- Brings the upper clamps down on glass fibre in a cleaver; 20,000 a year.
- Datum, mm: hinge axis, lid shut; x forward, y from the blade's plane, z up.
- Hinge: 4 mm shaft, thrust faces y ±7.5, float under 0.1; bush 5.5 × 8 at −y carries a 7.7 mm coil.
- Clamps: seats z 3.5, x 38.5, y ±7; M2, 17 apart. Return lever: M2 at x 17, y 2.95, z 5.5.
- Lid: roof z 11.9, open over the anvil; goes on 1.7° after the arm stops. Springs 3 × 6.9 at x 38.5, y ±6.3; shoulder screws 2.5 at x 53.2, y ±6, heads z 8.9; trip screw M3 at x 23.4, y −6.5; cover screws' heads, 4.2 wide at y 0, hang to z 9.7 at x 25 and z 10.4 at x 49.
- Anvil slide, 14.2 × 4.6 from x 31.8, top z 4.9, rises 1.7 on a 3 × 10 shoulder screw at x 33.8; spring 3 × 6.4 at x 37.8.
- 107 N down at the front edge.

Many seats at different heights, in a light swinging piece, suit die-cast aluminium A380. The clamp seat, thrust faces, anvil guide and tower top are then milled and the holes drilled; the other faces stay as cast, and the arm is painted.

- The lugs are milled to y ±7.47, which leaves 0.06 mm of float. The −y lug is hollowed behind for the coil.
- A tower rises to z 14.9 and is reamed 3 mm for the anvil's screw. About 8 mm of bore guides it. The pocket below has 0.15 mm a side and only stops the slide turning.
- The front top is at z 10.2, 1.7 mm under the roof. Over 56.2 mm that gives the lid its 1.7°.
- Holes for the front screws are 3.2 mm, so their shoulders can tilt.
- The front plate is 2.7 mm thick. At its root, beside a pocket, 107 N × 6.9 mm on 16 mm³ gives 46 MPa, well inside what the alloy bears.

The model, in FreeCAD:

```python
"""Clamp arm. Carries the upper clamps on the lid's shaft; springs let the lid go on after the pads have met.

Drawn with the hinge axis at z 27.5."""

import math
import FreeCAD as App
import Part
from FreeCAD import Vector

DRAFT = 1
STOCK = 0.3
HINGE_Z = 27.5
SHAFT_D = 4
LUG_R = 5
BODY_LUG_Y = (7.5, 11.85)
ARM_LUG_Y = BODY_LUG_Y[0] - 0.03  # both are milled: the clamp arm floats 0.06 along the fibre
ARM_LUGS_Y = (-7.9, -1.8), (4.9, 7.9)  # as cast
BUSH_D = 5.5
LID_Z = 33
COVER_SCREWS = ((25, 39), (49, 39.7))
ARM_Y, ARM_Z, ARM_SPLIT, ARM_WEB, ARM_TOP, ARM_END = 9.5, 31, 35, 35.8, 37.7, 56.2
NOSE_SCREW_X, NOSE_SCREW_Y, NOSE_SCREW_Z = 53.2, 6, 36.4
FIBRE_X = 38.5
CLAMP_Y = 7
CLAMP_PITCH = 17
ANVIL_X = (31.8, 46)
ANVIL_Y = 2.3
ANVIL_PLAY = 0.15
FINGER_Z = 24.4
CAM_Z = 25.8
ANVIL_LIFT = CAM_Z - FINGER_Z + 0.3
STEM_X, STEM_L, SHOULDER_D = 33.8, 10, 3  # the shoulder screw that guides the anvil
SLIDE_TOP, ANVIL_PEG_X, ANVIL_SPRING_Z = 32.4, 37.8, 38.8
SLIDE_ROOF, TOWER_Z, TOWER_R = SLIDE_TOP + ANVIL_LIFT, SLIDE_TOP + STEM_L, 3
POCKET_Y, POCKET_Z = 6.3, 32.5  # the springs' pockets
PIN_X = 23.4
PIN_Y = -6.5
LEVER_Y = (1.2, 4.7)
LEVER_SCREW_X = 17
COIL_R = 3.4
COIL_Y = -5.35
M2, M2_PITCH = 2, 0.4
ARM_BLOCK_X = (27.5, 49.3)
SLIDE_POCKET = (ANVIL_X[0] - 0.4, ANVIL_X[1] + 0.4, -ANVIL_Y - ANVIL_PLAY, ANVIL_Y + ANVIL_PLAY, 1.2)  # its sides keep the anvil from turning

Y_AXIS = Vector(0, 1, 0)
Z_AXIS = Vector(0, 0, 1)


def polygon_face(points):
    """A flat face inside a closed polygon."""
    return Part.Face(Part.makePolygon(points + points[:1]))


def block(start, end, x0, x1, y0, y1, r=0, taper=0):
    """A rectangle extruded along Z; with taper it narrows toward its end."""
    inset = abs(end - start) * math.tan(math.radians(taper))
    # two crossing slabs: they stop at the corner radii, or overrun if the corners are sharp
    m = r or -1
    slab_x = polygon_face([
        Vector(x0, y0 + m, start),
        Vector(x1, y0 + m, start),
        Vector(x1 - inset, y0 + m, end),
        Vector(x0 + inset, y0 + m, end),
    ]).extrude(Vector(0, y1 - y0 - 2 * m, 0))
    slab_y = polygon_face([
        Vector(x0 + m, y0, start),
        Vector(x0 + m, y1, start),
        Vector(x0 + m, y1 - inset, end),
        Vector(x0 + m, y0 + inset, end),
    ]).extrude(Vector(x1 - x0 - 2 * m, 0, 0))
    if not r:
        return slab_x.common(slab_y)

    corners = []
    for cx, cy, angle in (
        (x1 - r, y1 - r, 0),
        (x0 + r, y1 - r, 90),
        (x0 + r, y0 + r, 180),
        (x1 - r, y0 + r, 270),
    ):
        centre = Vector(cx, cy, 0)
        profile = polygon_face([
            Vector(cx, cy, start),
            Vector(cx + r, cy, start),
            Vector(cx + r - inset, cy, end),
            Vector(cx, cy, end),
        ])
        corners.append(profile.revolve(centre, Z_AXIS, 90).rotated(centre, Z_AXIS, angle))
    return slab_x.multiFuse([slab_y] + corners).removeSplitter()


def spring_hood():
    """Room for the lid spring behind the clamp arm's lug at -y."""
    r = COIL_R + 0.6
    outline = [(-9, 22), (0, 22), (0, HINGE_Z - r), (r, HINGE_Z - r), (r + 0.2, 36), (-9, 36)]
    room = polygon_face([Vector(x, 0, z) for x, z in outline]).extrude(Vector(0, -7, 0))
    corner = [
        e for e in room.Edges
        if all(abs(v.X - r) < 1e-6 and abs(v.Z - (HINGE_Z - r)) < 1e-6 for v in e.Vertexes)
    ]
    room = room.makeFillet(r - 0.1, corner)
    spread = (36 - 22) * math.tan(math.radians(DRAFT))
    return room.common(block(36, 22, -10, 10, COIL_Y - 0.5 - spread, 1 + spread, taper=DRAFT))


arm = (
    block(ARM_SPLIT, LID_Z, 4.3, ARM_BLOCK_X[0] + 1, -ARM_Y, ARM_Y, taper=DRAFT)
    .fuse(block(ARM_SPLIT, ARM_Z, *ARM_BLOCK_X, -ARM_Y, ARM_Y, 0.5, DRAFT))
    .fuse(block(ARM_SPLIT, ARM_TOP, ARM_BLOCK_X[0] + 0.5, ARM_END, -ARM_Y, ARM_Y, 1, DRAFT))
    .fuse(block(ARM_SPLIT, ARM_WEB, 4.3, ARM_BLOCK_X[0] + 2, -ARM_Y, ARM_Y, taper=DRAFT))
    .fuse(
        block(
            ARM_SPLIT, TOWER_Z + STOCK,
            STEM_X - TOWER_R, ANVIL_PEG_X + TOWER_R, -TOWER_R, TOWER_R, TOWER_R - 0.2, 1.5,
        )
    )
    .removeSplitter()
)

lug_points = [
    Vector(LUG_R, -8, HINGE_Z),
    Vector(LUG_R + 0.3, -8, ARM_SPLIT),
    Vector(4.3, -8, ARM_SPLIT),
    Vector(2, -8, HINGE_Z + LUG_R),
    Vector(0, -8, HINGE_Z + LUG_R),
]
lug_arc = Part.Arc(
    lug_points[-1],
    Vector(-LUG_R * math.sqrt(0.5), -8, HINGE_Z - LUG_R * math.sqrt(0.5)),
    lug_points[0],
)
lug_edges = [lug_arc.toShape()]
for a, b in zip(lug_points, lug_points[1:]):
    lug_edges.append(Part.LineSegment(a, b).toShape())
lug = Part.Face(Part.Wire(lug_edges)).extrude(Vector(0, 16, 0))
for y0, y1 in ARM_LUGS_Y:
    arm = arm.fuse(lug.common(block(ARM_SPLIT, 22, -9, 9, y0, y1, taper=DRAFT)))
arm = arm.removeSplitter()
arm = arm.cut(spring_hood())

# pockets for the anvil's slide, the springs and screw heads
arm = arm.cut(block(ARM_Z - 1, SLIDE_ROOF, *SLIDE_POCKET))
arm = arm.cut(Part.makeCone(1.75, 1.6, ANVIL_SPRING_Z - SLIDE_ROOF, Vector(ANVIL_PEG_X, 0, SLIDE_ROOF)))
x = COVER_SCREWS[1][0]
spread = 1.4 * math.tan(math.radians(3))
arm = arm.cut(
    block(
        ARM_TOP, ARM_TOP - 1.4,
        x - 3.2 - spread, x + 2.8 + spread, -2.8 - spread, 2.8 + spread, 2.5 + spread, 3,
    )
)
for s in (-1, 1):
    arm = arm.cut(Part.makeCone(1.65, 1.8, ARM_TOP - POCKET_Z, Vector(FIBRE_X, s * POCKET_Y, POCKET_Z)))

# milled faces
arm = arm.cut(block(TOWER_Z, TOWER_Z + 1, 20, STEM_X + TOWER_R, -12, 12))
arm = arm.cut(block(22, LID_Z - 0.1, -9, 9, ARM_LUG_Y, 12))
arm = arm.cut(block(22, LID_Z - 0.1, -9, 9, -12, -ARM_LUG_Y))

# stem bore
arm = arm.cut(Part.makeCylinder(SHOULDER_D / 2, TOWER_Z + 1 - ARM_Z, Vector(STEM_X, 0, ARM_Z)))

# hinge bores
hinge = Vector(0, -8, HINGE_Z)
arm = arm.cut(Part.makeCylinder(BUSH_D / 2, 3, hinge, Y_AXIS))
arm = arm.cut(Part.makeCylinder((SHAFT_D + 0.04) / 2, 17, hinge, Y_AXIS))

# lever screw, and a clear hole for the lid's trip screw
arm = arm.cut(Part.makeCylinder(M2 / 2, 3.6, Vector(LEVER_SCREW_X, sum(LEVER_Y) / 2, LID_Z)))
arm = arm.cut(Part.makeCylinder(4 / 2, 3, Vector(PIN_X, PIN_Y, LID_Z)))

# clamp screws: core holes and threads
for d, depth in ((M2 - M2_PITCH, 4 + 1.5 * M2_PITCH), (M2, 4)):
    for x in (FIBRE_X - CLAMP_PITCH / 2, FIBRE_X + CLAMP_PITCH / 2):
        for y in (-CLAMP_Y, CLAMP_Y):
            arm = arm.cut(Part.makeCylinder(d / 2, depth, Vector(x, y, ARM_Z)))

# nose screws, their heads from below
for d, depth in ((4.5, -2), (3.2, 2)):
    for y in (-NOSE_SCREW_Y, NOSE_SCREW_Y):
        arm = arm.cut(
            Part.makeCylinder(
                d / 2, abs(depth), Vector(NOSE_SCREW_X + 0.15, y, NOSE_SCREW_Z), Vector(0, 0, depth)
            )
        )

result = arm.removeSplitter()
Part.show(result)
```
